Spacers are needed between a quadcopter's metal main plate and its polycarbonate guard.

- Distance from the plate's underside to the seat in the guard: 12 mm. The seat lies 1 mm below the guard's top, in a recess 5.7 mm across, round a 2.2 mm hole.
- An M2 screw enters from each end. The upper one reaches up to 4 mm in, the lower one up to 3.5 mm.
- The lower screw pulls with about 200 N for good. Polycarbonate cracks in time under high pressure, so keep it below 15 MPa.
- Two of the five in each aircraft also carry soft push-on collars with a 3.3 mm bore, fitted from the top. They should grip with 0.2 mm of squeeze.
- Outdoor use, constant vibration.
- 7,500 a year.

The collars set the shank: 3.3 mm plus 0.2 mm of squeeze is 3.5 mm. That leaves 0.75 mm of wall round an M2 thread, and 200 N over 6.5 mm² is 31 MPa, easy for 6061-T6. It turns well from bar and is anodised against weather.

The seat is the harder limit. A plain 3.5 mm end would press the polycarbonate with about 35 MPa. A foot 5.4 mm across bears on 16.6 mm² after its 0.15 mm chamfer and the guard's hole, which gives 12 MPa. The foot is 1 mm thick, so it lies wholly below the guard's top and the collars can sit down on the guard.

A 1.6 mm hole runs right through and is tapped 5.5 mm deep from each end, so both screws stop short of the thread's end. A 0.3 mm chamfer at the top leads the collars on.

The part in CadQuery (millimetres):

```python
"""Column."""

import cadquery as cq

M2 = 2.0
M2_PITCH = 0.4
COLUMN_D, COLUMN_L, COLUMN_SEAT, COLUMN_THREAD, COLUMN_CHAMFER = 3.5, 12.0, 1.0, 5.5, 0.3
COLUMN_FOOT_D = 5.4
FOOT_CHAMFER = 0.15

result = (
    cq.Workplane("XY")
    .circle(COLUMN_D / 2)
    .extrude(COLUMN_L)
    .union(cq.Workplane("XY").circle(COLUMN_FOOT_D / 2).extrude(COLUMN_SEAT))
    .faces(">Z")
    .edges()
    .chamfer(COLUMN_CHAMFER)
    .faces("<Z")
    .edges()
    .chamfer(FOOT_CHAMFER)
    .faces(">Z")
    .workplane()
    .cboreHole(M2 - M2_PITCH, M2, COLUMN_THREAD)
    .faces("<Z")
    .workplane()
    .hole(M2, COLUMN_THREAD)
)
```
